Along one face of a robot arm's aluminium lower bar runs a 14 mm wide channel with a 6 mm cable, and this part keeps the cable in and the weather off. From the shoulder axis, x along the bar: the face is 52 mm wide, the channel starts at x 46 and ends in a 43.5 mm round pocket about the elbow axis at x 345, and M3 threads 9 mm deep lie at x 100 and 319, 23 mm either side of the centreline. The pocket is open toward the bar's end and one side, where the cable leaves. A soft rubber block round the cable at x 287 to 297 keeps rain out of the channel; it stands 1 mm proud of the face until the cover presses it down. An 81 mm round hub stands proud of the face at the shoulder, and at the elbow another cover swings round, leaving 42 mm free about the axis; the part carries no load beyond handling and the light push of that block, works outdoors from -20 to 50 °C, and 100 are made a year.

With so little load and 100 pieces a year, a printed cover in PA12 is enough; it needs no tool and is painted to suit the arm.

The plate is 2.5 mm thick and as wide as the bar. It starts at x 44, 3.5 mm clear of the shoulder's hub, and ends 26 mm beyond the elbow axis, inside the free 42 mm, with its corners cut off. So it covers the channel and the whole elbow pocket.

The screws stand 219 mm apart along the bar, a long way for 2.5 mm of nylon. A raised band with sloping sides adds 3 mm over almost the full length. At 5.5 mm the band is about ten times as stiff as plate of the same width, and the whole cover about seven times as stiff as the bare plate. The four M3 screws sit in the thin margin beside it, where their heads stay lower than the band.

Countersinks would fail here in two ways. They would be 6.7 mm across and lie 3 mm from the plate's edge, so they would break out of it by 0.4 mm. They would also pin the cover at both ends: PA12 moves about 80 millionths per kelvin more than the aluminium bar, which over 219 mm makes 0.7 mm from 20 down to -20 °C and 0.5 mm up to 50 °C, so the cover would strain at its screws or bow off the bar. It therefore has plain 3.4 mm holes at x 100 and slots at x 319, 3.4 mm wide and 5 mm long along the bar, in which it can slide 1 mm either way. All four take M3 button-head screws done up lightly, with a nylon patch on their threads so that the robot's shaking doesn't loosen them. Their heads are 5.7 mm across, which keeps them inside the edge, and 1.7 mm high against the band's 3 mm.

CAD program (CadQuery, mm):

```python
"""Main bar cover."""

import cadquery as cq

LOWER_L = 345
CLEAR = {2.5: 2.9, 3: 3.4, 4: 4.5, 5: 5.5, 6: 6.6, 8: 9}
MAIN_Y = (-8, 16)
MAIN_W = 52
RAIL = 6
MAIN_COVER_SCREWS = [(x, z) for x in (100, LOWER_L - 26) for z in (-(MAIN_W - RAIL) / 2, (MAIN_W - RAIL) / 2)]
MAIN_COVER_SLOT = (5, CLEAR[3])  # the cover is fixed near the shoulder and slides near the elbow, as it shrinks or warms


def both_sides(half):
    """A closed outline from its half at positive v."""
    return [*half, *[(u, -v) for u, v in reversed(half) if v]]


near = MAIN_Y[0]
cover = (
    cq.Workplane("XZ", origin=(0, near, 0))
    .polyline(both_sides([(44, MAIN_W / 2), (LOWER_L + 12, MAIN_W / 2), (LOWER_L + MAIN_W / 2, 12)]))
    .close()
    .extrude(2.5)
    .edges("|Y")
    .fillet(3)
)
boss = (
    cq.Workplane("XZ", origin=(0, near - 2.5, 0))
    .moveTo((LOWER_L + 44) / 2, 4.5)
    .rect(LOWER_L - 52, 27)
    .workplane(offset=3)
    .moveTo((LOWER_L + 43) / 2, 4)
    .rect(LOWER_L - 57, 24)
    .loft(ruled=True)
)
screw_holes = (
    cq.Workplane("XZ", origin=(0, near, 0))
    .pushPoints(MAIN_COVER_SCREWS[:2])  # for button heads, done up lightly
    .circle(CLEAR[3] / 2)
    .extrude(2.5)
)
slots = (
    cq.Workplane("XZ", origin=(0, near, 0))
    .pushPoints(MAIN_COVER_SCREWS[2:])
    .slot2D(*MAIN_COVER_SLOT)
    .extrude(2.5)
)

result = cover.union(boss).cut(screw_holes).cut(slots)
```
